Please design the tube that joins a trailer's ball coupling to its frame and lets the coupling turn right round.

Take the coupling's rear face as datum. The coupling has a 43 mm bore, 90 deep, and two M12 cross bolts: an upright one 28 mm ahead of the datum and a level one 66 ahead. Behind the datum the tube turns in two plastic bushes of 43.1 mm bore. Their outer faces are 6 and 170 mm behind it. A 5 mm collar, welded to the tube behind the rear bush, takes the pull. A loose 5 mm washer between the front bush and the coupling takes the push, with 1 mm of end play.

The ball is 168 mm ahead of the datum. It can push up or down with 1.7 kN, and pull or push with 3.6 kN. Road dirt and rain reach everything. We build 150 a year.

The bores call for a standard tube: 42.4 mm outside gives 0.6 mm of play in the coupling and 0.7 in the bushes, without turning.

The bending moment is largest at the front bush, about 177 mm from the ball: 1.7 kN x 177 = 301 Nm. With a 4 mm wall that is 71 MPa. The upright bolt's hole, 140 mm from the ball, weakens the tube more: up to 238 Nm there gives about 90 MPa. Both are well inside S355. The pull spreads over two bolts and four walls, at about 19 MPa.

The tube is 264 mm long. It reaches 85 mm into the coupling, 5 short of the bore's bottom, and stands 4 mm out behind the collar for the weld.

It is sawn, then drilled in a jig with two 13 mm cross holes at right angles, 207 and 245 mm from the rear end. It is zinc plated together with its collar, a thin coat that keeps the running fit.

CAD program (CadQuery, mm):

```python
"""Drawtube, drawn from its rear end, 179 mm behind the coupling's rear face; z points forward and y up."""

import cadquery as cq

M12_HOLE = 13
PIPE = 42.4
BUSH_LIP = 3
THRUST_T = 5
END_PLAY = 1
WALL = 4
SLEEVE_X = 1680
SLEEVE_L = 158
DRAWTUBE_X, DRAWTUBE_L = 1668, 264  # drawn open; a separate plastic plug closes the rear end
COUPLING_X = SLEEVE_X + SLEEVE_L + BUSH_LIP + THRUST_T + END_PLAY
COUPLING_BOLTS = (28, 66)


def pipe(d, wall, length):
    return cq.Workplane("XY").circle(d / 2).circle(d / 2 - wall).extrude(length)


def drill(d, at, plane):
    """A cutter right across the pipe, at a height along z."""
    return cq.Workplane(plane, origin=(0, 0, at)).circle(d / 2).extrude(PIPE, both=True)


result = pipe(PIPE, WALL, DRAWTUBE_L)
for at, plane in zip(COUPLING_BOLTS, ("XZ", "YZ")):
    result = result.cut(drill(M12_HOLE, COUPLING_X - DRAWTUBE_X + at, plane))
```
